This small hydraulic piston tips the swash plate of a travel motor into high speed. It works in a blind bore under the plate; depths are from the housing floor on which the plate lies.

- Bore: 32 mm across, 32 mm deep.
- Spring: 13 mm across, standing in a 14 mm hole below the bore. At rest it reaches up to a depth of 17 mm, and it keeps the piston against its pad.
- Pad: a bronze piece with a 20 mm ball, centred at 3 mm depth at rest. It must rock by 6° as the plate tips.
- Oil: up to 343 bar, through a 5 mm hole in the bore's side, centred at 28 mm depth. A 0.6 mm orifice upstream damps the piston, and all its oil passes through it. It must get under the piston from rest.
- Stroke 9.4 mm; force at least 27 kN.
- A little leakage into the case is allowed.
- Hydraulic oil from -20 to 90 °C.
- One per motor, 3,000 a year.

The full 32 mm bore gives 34.3 MPa x π x 16² = 27.6 kN, just above what is asked, as long as the full pressure stands under the piston.

The piston is 26 mm long. At the end of its stroke 4.4 mm stands out of the bore and 16 mm of its full diameter is still guided. It runs with 0.005 to 0.008 mm clearance a side and seals by that fit alone, because some leakage is allowed. With 0.02 mm it would leak too much: at 90 °C, with oil of about 8 mPa·s, some 1 l/min would pass the piston, the orifice would lose about 33 bar feeding it, and the force would fall to about 25 kN, or about 18 kN with the piston pushed to one side of its bore. At 0.008 mm the leak costs about 1 bar and leaves 27.5 kN. So each piston is ground to its own bore and kept with it, and the housing's designer is asked to have that bore honed, round and straight within 0.003 mm.

At rest its foot would cover the oil hole. A waist, 26 mm across and 5 mm high, leaves an open ring in front of the hole, through which oil gets under the piston.

The top has a spherical socket, 8 mm deep, for the pad's ball. The ball's centre lies 2 mm outside the piston, so the pad drops in and rocks freely while the spring keeps the two together. From below, a 14 mm pocket takes the spring's upper end. Between pocket and socket 4 mm of steel remains.

It is 20MnCr5, turned, with the socket milled, then case-hardened and ground against wear in bore and socket.

The model, in CadQuery:

```python
"""Speed piston. From its foot, whose waist lets the oil in."""

import cadquery as cq

FIT = 0.0065  # a side; each piston is ground to its own bore, for 0.005 to 0.008
FLOOR = -196
BALL_R = 10
SPEED_PISTON_R = 16
SPEED_PISTON_L = 26
SPEED_POCKET = 14
SPEED_PAD_H = 3
SPEED_SOCKET = 8
PAD_SPRING_OUTER = 13

SPEED_PAD_Z = FLOOR - SPEED_PAD_H
SPEED_FOOT_Z = SPEED_PAD_Z - BALL_R + SPEED_SOCKET - SPEED_PISTON_L

r, pocket = SPEED_PISTON_R - FIT, PAD_SPRING_OUTER / 2 + 0.5

ball = cq.Workplane("XY").sphere(BALL_R).translate((0, 0, SPEED_PAD_Z - SPEED_FOOT_Z))

piston = (
    cq.Workplane("XZ")
    .polyline([
        (pocket, 0),
        (r - 3, 0),
        (r - 3, 5),
        (r - 0.6, 5),
        (r, 5 + 0.6),
        (r, SPEED_PISTON_L - 0.5),
        (r - 0.5, SPEED_PISTON_L),
        (0, SPEED_PISTON_L),
        (0, SPEED_POCKET),
        (pocket, SPEED_POCKET),
    ])
    .close()
    .revolve(360, (0, 0, 0), (0, 1, 0))
    .cut(ball)
)

result = piston
```
